- Job: join the side skin and the roof skin of a flying car prototype from inside, along the right half of the tail's upper edge.
- The seam lies level at z 1315.5. From the craft's centreline, midway between front and rear rotors (x left, y aft), it curves from about x -25, y 1870 to x -360, y 1630.
- Both skins are 2.5 mm ABS. The roof rises inward at 50° from level; the side leans outward by roughly 38° from upright. The inside corner is therefore a little over 100° and changes along the seam.
- Nothing may show outside.
- Loads: air and handling only, tending to peel the seam open.
- Quantity: one a year, for indoor use.

The two skins only meet edge to edge here, so the seam needs a backing with a bonding face on each of them. The corner curves in plan and its angle changes along the way. A folded strip would touch only in places. I print the strap in PA12 powder, straight from the skins' inner faces, without tooling.

It is a bent strip about 430 mm long, 2 mm thick at its edges and about 1.55 mm at the bend. It reaches roughly 13 mm onto each skin and stands off both by a 0.16 mm glue line, which narrows to 0.12 mm at the bend. Inside the corner its section runs in short flats, so the strap bridges the joint and lies on both skins at once.

The thin wall keeps it light and lets it give a little as it is pressed into the adhesive. The bend is its weak line if the seam peels: the wall there has about 60% of the bending strength of a full 2 mm.

The part in FreeCAD (millimetres):

```python
"""Right rim strap."""

import math
import FreeCAD as App
import Part
from FreeCAD import Vector

ROTOR_X, ROTOR_Y = 1050, 1130
RING_Z, RING_H = 1385, 136
SHOULDER_WALL = 1.2
RING_BOTTOM, RING_TOP = RING_Z - RING_H / 2, RING_Z + RING_H / 2
BOND = 0.16  # glue line
SKIN = 2.5
KEEL_LINE, WAIST = 245, RING_BOTTOM - SHOULDER_WALL - 2 * BOND
STATIONS = (-2100, -1750, -1400, -1000, -550, -100, 300, 700, 1100, 1800)
LEVELS = (300, 500, 750, 980, 1150, 1320)
HALF_BREADTHS = (  # one row a station, one column a level
    (175, 225, 315, 380, 425, 470),
    (175, 255, 326, 378, 438, 515),
    (230, 282, 330, 396, 485, 570),
    (285, 310, 342, 440, 560, 715),
    (298, 338, 374, 440, 600, 860),
    (285, 322, 355, 430, 578, 815),
    (270, 308, 342, 416, 570, 797),
    (247, 277, 304, 362, 518, 713),
    (212, 231, 257, 298, 401, 500),
    (175, 172, 172, 185, 255, 361))
PROFILE_LEVELS = (300, 380, 460, 560, 700, 850, 1050, 1200, 1320)
TAIL_PROFILE = (1060, 1119, 1169, 1232, 1348, 1485, 1666, 1789, 1883)
TAIL_ROUND, BILGE_ROUND = (420, 2.1), (150, 2.55)  # length, fullness
CENTRE_DRAFT = 55  # the halves meet at a slight ridge
STERN_RISE, STERN_TO = 203, 950
POD_X, POD_Y, POD_Z, POD_SLOPE = 655, 410, 425, -0.12
POD_AFT, POD_UP, POD_DOWN, POD_BLEND = 680, 570, 470, 260
SCOOP_TOP, SCOOP_TAPER, SCOOP_BLEND = 648, 0.1, 26
SEAMS = (-1330, -700, 270, 940)  # each side is formed in six panels
OVER_LAP = (-36, -18, -5, 0, 8, 18, 30, 50)  # the panel's stations, from the seam
STRAP_WALL, STRAP_REACH = 2, 22  # straps back the middle seam and the waist
RIM_STRAP = (25, 360)  # from and to along x
DECK = RING_TOP + BOND + SKIN
CREST_STATIONS = (-1500, -1260, -1100, -900, -600, -300, 0, 300, 600, 900, 1200, 1500, 1900)
CREST_RISE = (0, 0, 22, 78, 152, 196, 210, 198, 160, 112, 70, 36, 0)
CREST_BREADTH = (330, 330, 330, 365, 520, 700, 740, 700, 530, 365, 330, 400, 400)
TAIL_SLOPE, DECK_BLEND = 1.2, 40
DECK_SEAMS = (-560, 620)
UP = Vector(0, 0, 1)
LEFT = Vector(1, 0, 0)


def bisect(values, t):
    """How many of the rising values are not above t."""
    return sum(value <= t for value in values)


def faired(knots, values, t):
    """The value at t on a fair curve through a row of offsets."""
    i = min(max(bisect(knots, t) - 1, 0), len(knots) - 2)

    def slope(k):
        a, b = max(k - 1, 0), min(k + 1, len(knots) - 1)
        return (values[b] - values[a]) / (knots[b] - knots[a])

    step = knots[i + 1] - knots[i]
    s = (t - knots[i]) / step
    return (1 + 2 * s) * (1 - s) ** 2 * values[i] + s * s * (3 - 2 * s) * values[i + 1] + step * s * (1 - s) * ((1 - s) * slope(i) - s * slope(i + 1))


def blend(a, b, width):
    """The smaller of two sizes, with a fillet where they cross."""
    return min(a, b) - width * max(1 - abs(a - b) / width, 0) ** 3 / 6


def rounding(inset, length, fullness):
    return (1 - (1 - min(max(inset / length, 0), 1)) ** fullness) ** (1 / fullness)


def tail_end(level):
    return faired(PROFILE_LEVELS, TAIL_PROFILE, level)


def side_point(y, level, scooped=True):
    """The left side's outer face towards the tail: cabin, wheel pod, rounded end and bilge, and the scoop under the ring."""
    breadths = [faired(LEVELS, row, level) for row in HALF_BREADTHS]
    along, up = y - POD_Y, level - POD_Z - POD_SLOPE * (y - POD_Y)
    pod = POD_X * (1 - abs(along / POD_AFT) ** 2.3 - abs(up / (POD_UP if up > 0 else POD_DOWN)) ** 2.6)
    x = -blend(-faired(STATIONS, breadths, y), -pod, POD_BLEND)
    x = (x + CENTRE_DRAFT) * rounding(tail_end(level) - y, *TAIL_ROUND) * rounding(level - KEEL_LINE, *BILGE_ROUND) - CENTRE_DRAFT
    rise = STERN_RISE * (y / STERN_TO) ** 2
    z = level + rise * (max(WAIST - level, 0) / (WAIST - KEEL_LINE)) ** 3
    if scooped:
        scoop = SCOOP_TOP - SCOOP_TAPER * (WAIST - z)
        x = blend(x, ROTOR_X - math.sqrt(max(scoop ** 2 - (y - ROTOR_Y) ** 2, 0)), SCOOP_BLEND)
    return x, y, z


def spaced(points, count):
    """Points at even steps along a traced line."""
    run = [0]
    for a, b in zip(points, points[1:]):
        run.append(run[-1] + math.dist(a, b))
    spots = []
    for k in range(count):
        s = run[-1] * k / (count - 1)
        i = min(bisect(run, s), len(run) - 1)
        a, b = Vector(*points[i - 1]), Vector(*points[i])
        spots.append(a + (b - a) * ((s - run[i - 1]) / (run[i] - run[i - 1])))
    return spots


def traced(level, start, scooped=True, steps=240):
    """A waterline from the tail to a station."""
    tip = tail_end(level)
    return [side_point(tip + (start - tip) * (k / steps) ** 2, level, scooped) for k in range(steps + 1)]


def side_row(level):
    """One waterline of the tail panel, from the tail to its front seam."""
    seam = SEAMS[-1]
    front = [Vector(*side_point(seam + step, level)) for step in OVER_LAP[:-1]]
    between = spaced(traced(level, seam + OVER_LAP[-1]), 47 - len(front))
    return [*between, *front[::-1]]


def side_net():
    """The control net of the tail's side panel, with a margin for trimming."""
    shares = [k / 55 for k in range(56)]
    return [side_row(KEEL_LINE + 4 + (WAIST + 6 - KEEL_LINE) * s ** 2 / (s + 0.12) * 1.12) for s in shares]


waist_line = [p[:2] for p in traced(WAIST, DECK_SEAMS[1], scooped=False, steps=90)]


def waist_foot(x, y):
    """How far a point lies inside the sides' top edge."""
    spot = (abs(x), y)
    k = min(range(1, len(waist_line) - 1), key=lambda i: math.dist(waist_line[i], spot))
    feet = []
    for a, b in (waist_line[k - 1:k + 1], waist_line[k:k + 2]):
        t = sum((p - u) * (v - u) for p, u, v in zip(spot, a, b)) / math.dist(a, b) ** 2
        t = min(max(t, 0), 1)
        foot = [u + (v - u) * t for u, v in zip(a, b)]
        turn = (b[0] - a[0]) * (spot[1] - a[1]) - (b[1] - a[1]) * (spot[0] - a[0])
        feet.append(math.copysign(math.dist(foot, spot), -turn))
    return min(feet, key=abs)


def roof_height(x, y):
    """The roof's outer face: a crest on a flat deck, which falls to the tail."""
    share = min(abs(x) / faired(CREST_STATIONS, CREST_BREADTH, y), 1)
    crest = DECK + max(faired(CREST_STATIONS, CREST_RISE, y), 0) * (1 - share ** 2) ** 2
    if y < ROTOR_Y - 130:
        return crest
    return blend(crest, WAIST + BOND + TAIL_SLOPE * waist_foot(x, y), DECK_BLEND)


def grid(breadth, start, end, height, step):
    """A net over a rectangle of the plan."""
    spans, rows = 4 * math.ceil(breadth / step / 2), round((end - start) / step)
    net = []
    for i in range(rows + 1):
        y = start + (end - start) * i / rows
        across = [breadth * (2 * j - spans - 2) / spans for j in range(spans + 3)]
        net.append([Vector(x, y, height(x, y)) for x in across])
    return net


def roof_net():
    return grid(570, DECK_SEAMS[1] - 25, tail_end(WAIST) + 25, roof_height, 20)


def inward(net, depth, outward):
    """The same net, set in by a wall."""
    rows, columns = len(net) - 1, len(net[0]) - 1
    normals = [[(net[min(i + 1, rows)][j] - net[max(i - 1, 0)][j]).cross(net[i][min(j + 1, columns)] - net[i][max(j - 1, 0)]).normalize()
                for j in range(columns + 1)] for i in range(rows + 1)]
    depth *= math.copysign(1, normals[rows // 2][columns // 2].dot(outward))
    return [[p - n * depth for p, n in zip(*row)] for row in zip(net, normals)]


def strake(row):
    """A fair curve along a row of the net."""
    def end(a, b, c):
        return [(a + b * 4 + c) * (1 / 6), (b * 2 + c) * (1 / 3)]

    spans = len(row) - 3
    poles = [*end(*row[:3]), *row[2:-2], *end(*row[:-4:-1])[::-1]]
    curve = Part.BSplineCurve()
    curve.buildFromPolesMultsKnots(poles, [4] + [1] * (spans - 1) + [4], [float(k) for k in range(spans + 1)], False, 3)
    return curve.toShape()


def lining(net, outward):
    """The inner face of a skin of even wall, lofted through the rows of its net."""
    sections = [Part.Wire([strake(row)]) for row in inward(net, SKIN, outward)]
    return Part.makeLoft(sections, False, False, False, 8).Faces[0].Surface


def first_hit(sheets, eye, ray):
    """How far off the nearest skin lies."""
    line = Part.LineSegment(eye, eye + ray * 100)
    spans = []
    for sheet in sheets:
        for point in line.intersectCS(sheet)[0]:
            spans.append((Vector(point.X, point.Y, point.Z) - eye).dot(ray))
    return min(span for span in spans if span > 0)


def strap(seam, inwards, sheets):
    """A strip behind a seam, bonded to the skin on both sides of it."""
    sections = []
    for k, (at, inside) in enumerate(zip(seam, inwards)):
        run = (seam[min(k + 1, len(seam) - 1)] - seam[max(k - 1, 0)]).normalize()
        inside = (inside - run * inside.dot(run)).normalize()
        eye = at + inside * STRAP_REACH
        rays = [App.Rotation(run, angle).multVec(inside) * -1 for angle in (-45, -24, 0, 24, 45)]
        face = [eye + ray * (first_hit(sheets, eye, ray) - BOND) for ray in rays]
        back = [point - ray * STRAP_WALL for point, ray in zip(face, rays)]
        sections.append(Part.makePolygon([*face, *back[::-1], face[0]]))
    return Part.makeLoft(sections, True, False, False, 8)


def waist_inward(y):
    """The way in from the waist, between the side and the roof."""
    def side(y, level):
        return Vector(*side_point(y, level))

    n = (side(y + 0.5, WAIST) - side(y - 0.5, WAIST)).cross(side(y, WAIST + 0.5) - side(y, WAIST - 0.5)).normalize()
    roof = (Vector(n.x, n.y, 0).normalize() * TAIL_SLOPE + UP).normalize()
    return (n + roof) * -1


def waist_strap():
    """It joins a side panel to the roof."""
    start, end = RIM_STRAP
    seam = spaced([(x, y, WAIST) for x, y in waist_line if start < x < end and y > ROTOR_Y + 200], 13)
    sheets = [lining(side_net(), LEFT), lining(roof_net(), UP)]
    return strap(seam, [waist_inward(at.y) for at in seam], sheets)


result = waist_strap().mirror(Vector(0, 0, 0), Vector(1, 0, 0))
Part.show(result)
```
